- Top rail over the slanting bay window of an operator's cabin; it joins two corner posts and supports the roof's edge.
- Both posts are 50.8 square and stand parallel to the cabin's sides.
- Datum: the middle of the first post's front face. The middle of the second post's rear face lies 399.2 forward and 190 to the left. Both faces look straight along the cabin.
- The roof sheet lies on top, and a thin wall panel meets the rail from below.
- Load: one fitter on the roof, 1 kN at mid-span.
- The joints are permanent.
- Needed: 6 a year.

The posts are 442 apart on the slant, and the rail meets both at 25.5 degrees. I saw it from square tube with that mitre at each end. The two cuts are parallel, so the saw is set once and the stock only moves along.

I take 50.8 square tube, the posts' own size. Across the mitre it is 56 wide and overlaps the post by not quite 3 on each side, which is little enough to weld.

With 1 kN in the middle the bending moment is 110 N m, and a 2.5 wall carries it with 16 MPa. A lighter tube would be strong enough, but thinner walls burn through more easily at the welds. S235 is all it needs.

The model, in build123d:

```python
"""Bay header. Its origin is the datum, at the rail's mid-height; z runs along the rail to the second post, and y is up."""

import math
from build123d import *

CABIN_TUBE = (50.8, 50.8, 2.5)
CABIN_Y = (-200, 1180)
BAY_Y = 730
BAY_IN = 190
POST = CABIN_TUBE[0]
BAY_RUN = CABIN_Y[1] - POST - BAY_Y
BAY_L, BAY_ANGLE = math.hypot(BAY_IN, BAY_RUN), math.degrees(math.atan2(BAY_IN, BAY_RUN))


def sin(degrees):
    return math.sin(math.radians(degrees))


def cos(degrees):
    return math.cos(math.radians(degrees))


def box_section(width, height, wall):
    with BuildSketch() as section:
        RectangleRounded(width, height, 2 * wall)
        RectangleRounded(width - 2 * wall, height - 2 * wall, wall, mode=Mode.SUBTRACT)
    return section.sketch


section = box_section(*CABIN_TUBE)
length = BAY_L
mitres = (BAY_ANGLE, BAY_ANGLE)

spare = 100 * any(mitres)
with BuildPart() as piece:
    extrude(Pos(0, 0, -spare) * section, amount=length + 2 * spare)
    if spare:
        split(bisect_by=Plane((0, 0, 0), z_dir=(-sin(mitres[0]), 0, cos(mitres[0]))), keep=Keep.TOP)
        split(bisect_by=Plane((0, 0, length), z_dir=(-sin(mitres[1]), 0, cos(mitres[1]))), keep=Keep.BOTTOM)

result = piece.part
```
